This is the rear half of a walking toy robot's torso, 60,000 a year, closing on a front half at the upright plane through the shoulder axis; from that axis at mid-body, x runs to the robot's left, y up and z back. It houses four AA cells (up to 14.5 × 50.5 mm) behind a door held by M2.5 screws at x ±36, y −19.5, and takes half of a 16 mm neck journal at y 18 and of two 17 mm shoulder journals at x ±57. It also carries gearbox ears at z 11.8 (x 16.7, y −45, −34, −4.5; x −44.2, y −25, −13), a circuit board 21.5 mm in front of the plane at (−10, 5.5), (10, 5.5) and (39, −30), and the 8 mm square of the left arm's detent near x 30, which passes on up to 0.38 N m; a child may push an arm against its stop with 20 N, 220 mm from the shoulder. Screws join it to the front half at (±45, 12) and, through the waist's ears, at (±46, −42); those ears reach 2.5 mm to each side of the plane, and the waist, 84 mm wide, comes up through the bottom to y −52. The neck turns 30° each way between stops, against a rubber pad of 6 × 3 × 2 mm behind it. The pegs of a collar (x ±20) and of two ribbed blocks (x ±42.5) sit in the top edge.

One piece must be battery box, bearing block and chassis, so I mould it in ABS, with 2 mm walls and everything drawn front to back.

The cells lie side by side at 15.4 mm pitch in a bay 62 × 56.6 mm. That length leaves about 6 mm for contacts and springs. The bay is 14.9 mm deep under the door, so the pack stands out to z 40.4 while the rest of the back stays at 36. Heat-set inserts for the door's screws get their own thickened seats, because that door is opened often.

Neck and shoulder bearings are half-round notches in the parting edge and need no slides. Bosses rise from the bay's floor and the back wall to the gearbox ears; the board's posts run on past the parting.

The detent's square drops into an 8.2 mm slot in a bulkhead 26 mm wide, thickened to 3 mm beside the slot, where the torque lands. Angled rib ends meet the shoulder lugs flat at the lower stops.

The part in FreeCAD (millimetres):

```python
"""Chest back. It is drawn with z running back from the parting; the last step mirrors it, so in the finished solid z runs forward and the back lies at negative z."""

import FreeCAD as App
import Part
from FreeCAD import Vector
import math

WALL = 2
DRAFT = 0.7
PLAY = 0.2
SKIN, MIDDLE, ROOM = 0, -WALL / 2, -WALL
PILOT_D, PILOT_L, CLEAR_D, BOSS_D, WELL_D, TUBE_D = 2.1, 12, 2.9, 5.5, 5.7, 8.4
FLOOR, LIP = 1.8, 1
SHOULDER_Z = 277
HIP_Z = 180
RIGHT_STOPS = (10, 100)
LEFT_STOPS = (-5, 95)
NECK_STOP = 30
NECK_LUG = (14, 3)
STEM_D = 16
STEM_FLANGE_D = 22
KEY_W, KEY_REACH = 1.6, 5.2  # the keys that clock the ribbed blocks on the shoulder straps
CHEST_X, CHEST_TOP, CHEST_BOTTOM, CHEST_BACK = 57, 18, -55, 36
STRAP_X, STRAP_W, STRAP_TOP = 42.5, 20, 22
COLLAR_PEG_X = 20
CHEST_SCREWS, CHEST_TIP, CHEST_CLAMPS = [(-45, 12), (45, 12)], 20, [(-46, -42), (46, -42)]
BOARD_Z = 21.5
BOARD_SCREWS = [(-10, 5.5), (10, 5.5), (39, -30)]
CELL_PITCH = 15.4
BAY_Y, BAY_W, BAY_H, BAY_FLOOR, PACK_Z = -19.5, 62, 56.6, 23.5, 40.4
DOOR_W, DOOR_H, DOOR_SCREW_X, DOOR_CUP_D = 80, 59.6, 36, 7.6
INSERT_D, INSERT_L = 3.5, 4  # the stated hole of the M2.5 heat-set insert; its knurl is wider and melts into the wall
DOOR_CUP = PACK_Z - 3.7
INSERT_Z = PACK_Z - 4.5
CONTACT_T = 0.4
TAB_W = 4
WAIST_X, WAIST_TOP, WAIST_Z = 42, 45, 27
EAR_T = 2.5
HUB_END = 46
JOURNAL_D = 17
LUG_LAG, LUG_SWING = sum(LEFT_STOPS) / 2, (LEFT_STOPS[1] - LEFT_STOPS[0]) / 2
LUG_HALF, LUG_STOP, LUG_FACES = 6.5, 22, (49.6, 53.2)
LUG_TIP, LUG_FLANK = ((LUG_STOP - half * math.cos(math.radians(LUG_SWING))) / math.sin(math.radians(LUG_SWING)) for half in (0, LUG_HALF))
PAD_W = 6
PAD_H = 3
PAD_T = 2
PAD_SQUEEZE = 0.55
NECK_PAD = (CHEST_TOP - 3.9, STEM_FLANGE_D / 2 - PAD_SQUEEZE)
PRESS = 0.1
WALK_BOX_HALF = 13.4
ARM_BOX_X = -27.5
EAR_Y = 10
WALK_EARS, ARM_EARS, EAR_REACH = (52, 63, 92.5), (-25, -13), 16.7
DOG_T = 2.5
CLUTCH_SPRING_L = 8
SLEEVE_FLANGE_T = 1.4
CLIP_T = 0.6
CLUTCH_L = DOG_T + CLUTCH_SPRING_L + SLEEVE_FLANGE_T
DETENT_X = HUB_END - 0.1 - CLIP_T - CLUTCH_L
DETENT_DISC = 2.5
DETENT_KEY = 8
BULKHEAD_HALF, BULKHEAD_SEAT_T = 13, 3  # the prongs beside the detent's square bear its torque


def sin(degrees):
    return math.sin(math.radians(degrees))


def cos(degrees):
    return math.cos(math.radians(degrees))


def rect(x0, y0, x1, y1, r=0):
    """An outline is a list of corners (x, y) or (x, y, radius)."""
    return [(x0, y0, r), (x1, y0, r), (x1, y1, r), (x0, y1, r)]


def centred(x, y, w, h, r=0):
    return rect(x - w / 2, y - h / 2, x + w / 2, y + h / 2, r)


def flipped(outline):
    return [(-x, *rest) for x, *rest in reversed(outline)]


def both(half):
    """A symmetric outline from its half at +X."""
    return half + flipped(half)


def pair(outline):
    return [outline, flipped(outline)]


def corners(outline, grow=0):
    """The outline moved out by grow: start, apex, end and weight of each corner's arc."""
    if sum(a[0] * b[1] - b[0] * a[1] for a, b in zip(outline, outline[1:] + outline[:1])) < 0:
        outline = outline[::-1]
    spots, found = [Vector(p[0], p[1], 0) for p in outline], []
    for k, spot in enumerate(spots):
        before, after = (spot - spots[k - 1]).normalize(), (spots[(k + 1) % len(spots)] - spot).normalize()
        turn = math.atan2(before.cross(after).z, before.dot(after))
        apex = spot + (before + after).normalize().cross(Vector(0, 0, 1)) * (grow / math.cos(turn / 2))
        radius = outline[k][2] if len(outline[k]) > 2 else 0
        reach = max(radius + (grow if turn > 0 else -grow), 0.2) * math.tan(abs(turn) / 2) if radius else 0
        found.append((apex - before * reach, apex, apex + after * reach, math.cos(turn / 2)))
    return found


def contour(outline, z=0, grow=0):
    arcs, up, edges = corners(outline, grow), Vector(0, 0, z), []
    for (start, apex, end, weight), (onward, *_) in zip(arcs, arcs[1:] + arcs[:1]):
        if (end - start).Length > 1e-6:
            middle = ((start + end) * 0.5 + apex * weight) * (1 / (1 + weight))
            edges.append(Part.Arc(start + up, middle + up, end + up).toShape())
        edges.append(Part.LineSegment(end + up, onward + up).toShape())
    return Part.Wire(edges)


def block(outline, z0, z1, grow=0, draft=DRAFT):
    """The outline at z0, drawn to z1; it narrows on the way, or widens if the draft is negative."""
    inset = abs(z1 - z0) * math.tan(math.radians(draft))
    return Part.makeLoft([contour(outline, z0, grow), contour(outline, z1, grow - inset)], True, True)


def tiers(outline, levels, grow=0):
    """The outline through levels (z, inset)."""
    return Part.makeLoft([contour(outline, z, grow - inset) for z, inset in levels], True, True)


def pin(x, y, d, z0, z1, draft=DRAFT):
    """A round pin of diameter d at z0, drawn to z1."""
    base, axis, height = Vector(x, y, z0), Vector(0, 0, z1 - z0), abs(z1 - z0)
    if draft:
        solid = Part.makeCone(d / 2, d / 2 - height * math.tan(math.radians(draft)), height, base, axis)
    else:
        solid = Part.makeCylinder(d / 2, height, base, axis)
    return solid.rotated(base, Vector(0, 0, 1), math.degrees(math.atan2(0.8, 0.6)))


def across_x(d, x0, x1, y=0, z=0):
    return Part.makeCylinder(d / 2, abs(x1 - x0), Vector(max(x0, x1), y, z), Vector(-1, 0, 0))


def across_y(d, y0, y1, x=0, z=0):
    return Part.makeCylinder(d / 2, abs(y1 - y0), Vector(x, max(y0, y1), z), Vector(0, -1, 0))


def swept_y(profile, y0, y1):
    """A profile of (x, z) corners drawn along Y."""
    wire = Part.makePolygon([Vector(x, y0, z) for x, z in profile + profile[:1]])
    return Part.Face(wire).extrude(Vector(0, y1 - y0, 0))


def swept_x(profile, x0, x1):
    """A profile of (y, z) corners drawn along X."""
    wire = Part.makePolygon([Vector(x0, y, z) for y, z in profile + profile[:1]])
    return Part.Face(wire).extrude(Vector(x1 - x0, 0, 0))


def sewn(faces):
    solid = Part.Solid(Part.Shell(faces))
    if solid.Volume < 0:
        solid.reverse()
    return solid


def bezier_face(grid, weights):
    surface = Part.BezierSurface()
    surface.increase(len(grid) - 1, len(grid[0]) - 1)
    for i, (rib, weight) in enumerate(zip(grid, weights), 1):
        for j, pole in enumerate(rib, 1):
            surface.setPole(i, j, pole, weight)
    return surface.toShape()


def bezier_edge(poles, weights):
    curve = Part.BezierCurve()
    curve.setPoles(poles)
    for i, weight in enumerate(weights, 1):
        curve.setWeight(i, weight)
    return curve.toShape()


def cushion(outline, crown, height, full, grow=0):
    """A half shell's body. It rises from the outline with draft and curves over into a flat crown, which is a box (x0, y0, x1, y1).
    full is 0.55 for an elliptic section and 0.9 for a boxy one."""
    tall, plain = height + grow, corners(outline)
    xs, ys = [p[0] for p in outline], [p[1] for p in outline]

    def shrink(p):
        return Vector(crown[0] + (p.x - min(xs)) * (crown[2] - crown[0]) / (max(xs) - min(xs)),
                      crown[1] + (p.y - min(ys)) * (crown[3] - crown[1]) / (max(ys) - min(ys)), 0)

    top = [[shrink(p) for p in arc[:3]] for arc in plain]
    foot, flank = corners(outline, grow), corners(outline, grow - full * tall * math.tan(math.radians(1)))
    ribs = [[[f[i], s[i] + Vector(0, 0, full * tall), t[i] + (s[i] - t[i]) * full + Vector(0, 0, tall), t[i] + Vector(0, 0, tall)]
             for i in range(3)] for f, s, t in zip(foot, flank, top)]
    patches = []
    for k, corner in enumerate(ribs):
        patches.append((corner, [1, plain[k][3], 1]))
        patches.append(([corner[2], ribs[(k + 1) % len(ribs)][0]], [1, 1]))
    faces = [bezier_face(grid, weights) for grid, weights in patches]
    lids = [Part.Face(Part.Wire([bezier_edge([rib[level] for rib in grid], weights) for grid, weights in patches])) for level in (0, 3)]
    return sewn(faces + lids)


def under(shapes, bodies):
    """The shapes without what stands above the parting outside the bodies: bosses and ribs that end inside a wall."""
    beyond = Part.makeBox(600, 600, 100, Vector(-300, -300, 0)).cut(bodies)
    return [solid for shape in shapes for solid in shape.cut(beyond).Solids]


def bosses(places, tip, root=45):
    """Bosses with pilot holes, from their tips up to the wall."""
    return [pin(x, y, BOSS_D, tip, root, -0.55).cut(pin(x, y, PILOT_D, tip - 1, tip + PILOT_L, 0.55)) for x, y in places]


def tubes(places, tip, root=45):
    """Screw tubes that take the other half's bosses, whose tips lie at tip, in a socket."""
    return [pin(x, y, TUBE_D, tip - LIP, root, -0.55).cut([pin(x, y, BOSS_D + PLAY, tip, tip - 2 * LIP, -2), pin(x, y, CLEAR_D, tip - 1, root + 1, 0)]) for x, y in places]


def wells(places, tip):
    return [pin(x, y, WELL_D, tip + FLOOR, 50, -0.55) for x, y in places]


def clamp_tubes(places):
    """Screw tubes whose spigots enter the waist's ears. The screw clamps both ears between this tube and the front's boss."""
    return [pin(x, y, TUBE_D, EAR_T, 45, -0.55).fuse(pin(x, y, BOSS_D, EAR_T - LIP, EAR_T + 1, 0)).cut(pin(x, y, CLEAR_D, 0, 46, 0)) for x, y in places]


def clamp_ties(places):
    """Ribs from those tubes and bosses to the side walls."""
    return [block(rect(x + math.copysign(2, x), y - 0.6, math.copysign(60, x), y + 0.6), EAR_T + 0.4, 45, draft=-0.55) for x, y in places]


def pad_seat(y, z, wall):
    """A pocket on the wall at that y grips a friction pad, whose face lies at z, and bears it all over."""
    edge = y - math.copysign(PAD_H / 2 - PRESS, wall - y)
    beyond, half = edge - math.copysign(2, wall - y), PAD_W / 2 + 1.2
    seat = block(both([(half, wall), (half, beyond), (1.9, beyond), (1.9, edge)]), z + 0.9, 45, draft=-0.55)
    return [seat.cut(block(centred(0, y, PAD_W - PRESS, PAD_H - PRESS), z + PAD_T, z, draft=0))]


def lug_stops(angle, lug, y0, y1):
    """Two ribs whose ends meet the corners of a double lug (reach, half width) that has turned about Y by the angle."""
    x, z = lug[0] * cos(angle) - lug[1] * sin(angle), lug[0] * sin(angle) + lug[1] * cos(angle) + 0.02
    return [block(o, z, 45, draft=-0.55) for o in pair(rect(x - 1.8, y0, x + 0.5, y1))]


CHEST = both([(51, CHEST_BOTTOM, 8), (CHEST_X, -27, 60), (CHEST_X, CHEST_TOP, 8)])
HIP_DROP = HIP_Z - SHOULDER_Z
CELL_XS = [(k - 1.5) * CELL_PITCH for k in range(4)]
BAY_TOP, BAY_BOTTOM = BAY_Y + BAY_H / 2, BAY_Y - BAY_H / 2
DOOR_SCREWS = [(-DOOR_SCREW_X, BAY_Y), (DOOR_SCREW_X, BAY_Y)]
LINK_TABS = [(-CELL_PITCH, BAY_TOP), (CELL_PITCH, BAY_TOP), (0, BAY_BOTTOM)]
END_TABS = [(CELL_XS[0], BAY_BOTTOM), (CELL_XS[3], BAY_BOTTOM)]
WALK_BOX_FIXINGS, ARM_BOX_FIXINGS = [(EAR_REACH, y + HIP_DROP) for y in WALK_EARS], [(ARM_BOX_X - EAR_REACH, y) for y in ARM_EARS]


def chest_bodies(grow):
    """Chest, shoulder straps and battery pack."""
    skin = cushion(CHEST, (-47, -35, 47, 11.5), CHEST_BACK, 0.86, grow)
    straps = [cushion(rect(x - STRAP_W / 2, 0, x + STRAP_W / 2, STRAP_TOP, 3), (x - 6.5, 3, x + 6.5, 9), CHEST_BACK - 2, 0.4, grow) for x in (-STRAP_X, STRAP_X)]
    pack = tiers(centred(0, BAY_Y, DOOR_W + 4, DOOR_H + 4, 5), [(0, -0.6), (PACK_Z + grow, 0)], grow)
    return [skin, *straps, pack]


def chest_notches():
    """Bearings of neck and shoulders, and holes for pegs."""
    return [across_y(STEM_D + PLAY, CHEST_TOP - 4, CHEST_TOP + 2), across_x(JOURNAL_D + 0.3, CHEST_X - 4, CHEST_X + 2), across_x(JOURNAL_D + 0.3, 4 - CHEST_X, -2 - CHEST_X),
            *[across_y(3.8, CHEST_TOP - 4, CHEST_TOP + 2, x) for x in (-COLLAR_PEG_X, COLLAR_PEG_X)],
            *[across_y(4.1, STRAP_TOP - 3, STRAP_TOP + 2, x) for x in (-STRAP_X, STRAP_X)],
            *[block(rect(x, STRAP_TOP - 3, x + KEY_REACH + 0.15, STRAP_TOP + 2), -1, KEY_W / 2 + 0.1, draft=0) for x in (-STRAP_X, STRAP_X)]]


def waist_opening():
    """Before and behind, its edge sits on the bevel of the waist."""
    top, brow = WAIST_TOP + HIP_DROP + 0.05, WAIST_Z - 6
    seat = swept_x([(top - 12, -2), (top + 12, -2), (top + 12, brow), (top - 0.4, brow), (top - 3.2, WAIST_Z), (top - 12, WAIST_Z)], -50, 50)
    return swept_y(both([(WAIST_X + 0.4, -1), (WAIST_X, brow + 1), (WAIST_X - 3, WAIST_Z + 0.3)]), CHEST_BOTTOM - 3, CHEST_BOTTOM + 10).common(seat)


def shoulder_ribs(side, angle):
    """Two ribs on whose ends the bevel of a hub's lug lies flat when it has swung by the angle."""
    (y0, z0), (y1, z1) = ((half * sin(angle) - reach * cos(angle), reach * sin(angle) + half * cos(angle) + 0.02) for reach, half in ((LUG_TIP, 0), (LUG_FLANK, LUG_HALF)))
    ribs = [block(rect(side * (LUG_FACES[0] - 0.4), y - 0.9, side * CHEST_X, y + 0.9), min(z0, z1) - 1, 45, draft=-0.55) for y in (y0 + (y1 - y0) * part for part in (0.23, 0.7))]
    return [rib.cut(swept_x([(y0, z0), (y1, z1), (y1, 0), (y0, 0)], -60, 60)) for rib in ribs]


def chest_stops(end):
    """Ribs that stop the shoulder hubs at their lower (0) or upper (1) end, and the neck."""
    shoulders = [rib for side, stops in ((-1, RIGHT_STOPS), (1, LEFT_STOPS)) for rib in shoulder_ribs(side, abs(LUG_LAG - stops[end]))]
    return shoulders + lug_stops(NECK_STOP, NECK_LUG, CHEST_TOP - 5.5, CHEST_TOP)


def battery_bay():
    """The bay with its dividers, the door's rebate, the slots for the contacts' tabs and the seats of the inserts."""
    dividers = [block(centred(x, BAY_Y, 1.05, BAY_H - 2.4), BAY_FLOOR - 1, BAY_FLOOR + 5, draft=0.55) for x in (-CELL_PITCH, 0, CELL_PITCH)]
    bay = block(centred(0, BAY_Y, BAY_W, BAY_H, 0.5), BAY_FLOOR, 45, draft=-0.55).cut(dividers)
    slot = both([(TAB_W / 2 + 0.05, 0), (TAB_W / 2 + 0.05, 1.2), (0.7, 1.2), (0.3, CONTACT_T)])  # its rib steadies the tab
    slots = [block([(x + u, y + math.copysign(v, BAY_Y - y)) for u, v in slot], BAY_FLOOR - WALL, BAY_FLOOR + 1, draft=0) for x, y in LINK_TABS + END_TABS]
    seats = [pin(x, y, d, z, PACK_Z, 0) for x, y in DOOR_SCREWS for d, z in ((DOOR_CUP_D + 0.3, DOOR_CUP), (5, INSERT_Z), (INSERT_D, INSERT_Z - INSERT_L - 1))]
    return [bay, block(centred(0, BAY_Y, DOOR_W, DOOR_H, 3), PACK_Z - WALL, 45, PLAY, -1), *slots, *seats]


def battery_box():
    """The walls round the bay, under the rebate and round the door's screws."""
    return [block(centred(0, BAY_Y, BAY_W, BAY_H, 0.5), BAY_FLOOR - WALL, PACK_Z - 1, WALL, -0.55),
            block(centred(0, BAY_Y, DOOR_W + 2, DOOR_H + 2, 4), PACK_Z - 2 * WALL, PACK_Z - 1, draft=0),
            *[pin(x, y, d, z, PACK_Z - 1, -0.55) for x, y in DOOR_SCREWS for d, z in ((10.6, DOOR_CUP - WALL), (7.4, INSERT_Z - INSERT_L - 2.8))]]


def chest_wells():
    return wells(CHEST_SCREWS, -CHEST_TIP) + wells(CHEST_CLAMPS, EAR_T)


def make_chest_back():
    skin, *others = chest_bodies(SKIN)
    chest = skin.multiFuse(others)
    chest = chest.cut([*chest_bodies(ROOM), waist_opening()])
    chest = chest.multiFuse(battery_box())
    middle = chest_bodies(MIDDLE)
    plate = DETENT_X - DETENT_DISC - 0.3  # the bulkhead that holds the left shoulder's detent plate
    seat = block(rect(plate - BULKHEAD_SEAT_T, -7.8, plate - 1, 7.8), -6, BAY_FLOOR - 1, draft=-0.5)
    bulkhead = block(rect(plate - 1.7, -BULKHEAD_HALF, plate, BULKHEAD_HALF), -6, 45, draft=-0.5).fuse(seat).cut(block(rect(20, -DETENT_KEY / 2 - 0.1, 40, DETENT_KEY / 2 + 0.1), DETENT_KEY / 2 + 0.2, -8, draft=-0.55))
    braces = [block(rect(plate - 8, s * 7.3, plate - 1, s * 8.4), -2, BAY_FLOOR - 1, draft=-0.55) for s in (1, -1)]
    spine = block(rect(-9.7, -46, -8.3, -6), WALK_BOX_HALF - 0.05, BAY_FLOOR - 0.5, draft=-0.55)  # the walking gearbox lies on it
    chest = chest.multiFuse([*under([bulkhead], middle), *braces, spine, *bosses(WALK_BOX_FIXINGS, EAR_Y + FLOOR, BAY_FLOOR - 0.5), *bosses(BOARD_SCREWS[:2], -BOARD_Z, BAY_FLOOR - 0.5)])
    inside = tubes(CHEST_SCREWS, -CHEST_TIP) + clamp_tubes(CHEST_CLAMPS) + clamp_ties(CHEST_CLAMPS) + bosses(ARM_BOX_FIXINGS, EAR_Y + FLOOR) + bosses(BOARD_SCREWS[2:], -BOARD_Z)
    chest = chest.multiFuse(under(inside + chest_stops(0) + pad_seat(*NECK_PAD, CHEST_TOP), middle))
    chest = chest.cut(battery_bay() + chest_wells())
    chest = chest.cut(chest_notches()).removeSplitter()
    return chest.mirror(Vector(0, 0, 0), Vector(0, 0, 1))


result = make_chest_back()
Part.show(result)
```
